A wafer robot gets its power through a round 26-pin inlet in its connector panel. The panel is only 3 mm thick and has a 51.4 mm square opening there. Design the plate that holds the inlet to the panel's front. Positions are from the inlet's axis, x across and y up.

- Inlet: barrel 44.45 mm, standing out to the front. Its flange, 50.8 mm square and 3 mm thick, fills the panel's opening, flush with the front. It has four holes for M3 screws at (±19.85, ±19.85), with nuts behind.
- Panel: M3 screws come through from behind at (±31, ±20).
- Room: the panel's recess ends 40 mm to each side and 32 mm below; the next plug's screws start 38 mm above.

People screw the cable's plug on and off by hand, and the cable hangs from it. Clean room air, 15 to 35 °C. 300 a year.

The inlet's flange fits inside the panel's opening, so the panel can't hold it. This plate lies over both: the inlet is bolted to its back, and its own ends are screwed to the panel. A pull on the plug presses the flange against the plate; a push presses the plate against the panel.

It measures 72 × 54.5 mm. The ends lap the panel by 10.3 mm, which makes room for the M3 threads, and the long edges still cover the opening by 1.5 mm. That leaves 4 mm to the recess's sides.

The thickness of 6 mm gives the panel's screws a proper thread, which 3 mm sheet would not, and keeps the plate stiff where only 4.75 mm remains beside the bore. The bore is 45 mm, about 0.3 mm clear of the barrel all round. The inlet's screw heads sit in counterbores 1 mm deep.

It is milled from 6061-T6 flat bar, since so simple a shape needs no tooling, and anodised clear with the threads masked.

CAD program (build123d, mm):

```python
"""Inlet plate."""

from build123d import *

def left_right(*points):
    return [(side * x, y) for side in (-1, 1) for x, y in points]


def both_sides(*points):
    return [(x, side * y) for side in (-1, 1) for x, y in points]


CLEARANCE = {2: 2.4, 3: 3.4, 4: 4.5, 5: 5.5, 6: 6.6}  # ISO 273 medium
COUNTERBORE, SINK = {3: 6.5, 4: 8, 5: 9.5, 6: 11}, {3: 3.2, 4: 4.5, 5: 5.5, 6: 7}  # across, and deep
INLET_PLATE = (72, 54.5, 6)
INLET_SINK = 1
INLET_PLATE_SCREWS = left_right(*both_sides((31, 20)))
INLET_D = 44.45
INLET_SCREWS = left_right(*both_sides((19.85, 19.85)))
UP = (Align.CENTER, Align.CENTER, Align.MIN)
DOWN = (Align.CENTER, Align.CENTER, Align.MAX)


def top(points, z=0):
    return [Pos(x, y, z) for x, y in points]


def under(points, z=0):
    return [Pos(x, y, z) * Rot(180, 0, 0) for x, y in points]


def drill(places, diameter, depth):
    """Plain holes, and tapped ones at their major diameter."""
    with Locations(*places):
        Cylinder(diameter / 2, depth, align=DOWN, mode=Mode.SUBTRACT)


def counterbore(places, thread, depth, sink=None):
    drill(places, CLEARANCE[thread], depth)
    drill(places, COUNTERBORE[thread], sink or SINK[thread])


def pad(sketch, z0, z1, mode=Mode.ADD):
    extrude(Pos(0, 0, z0) * sketch, amount=z1 - z0, dir=(0, 0, 1), mode=mode)


def pocket(sketch, z0, z1):
    pad(sketch, z0, z1, Mode.SUBTRACT)


def discs(diameter, points=((0, 0),)):
    with BuildSketch() as outline:
        with Locations(*points):
            Circle(diameter / 2)
    return outline.sketch


width, height, thickness = INLET_PLATE
with BuildPart() as plate:
    Box(width, height, thickness, align=UP)
    pocket(discs(INLET_D + 0.55), 0, thickness)
    drill(under(INLET_PLATE_SCREWS), 3, thickness)
    counterbore(top(INLET_SCREWS, thickness), 3, thickness, INLET_SINK)

result = plate.part
```
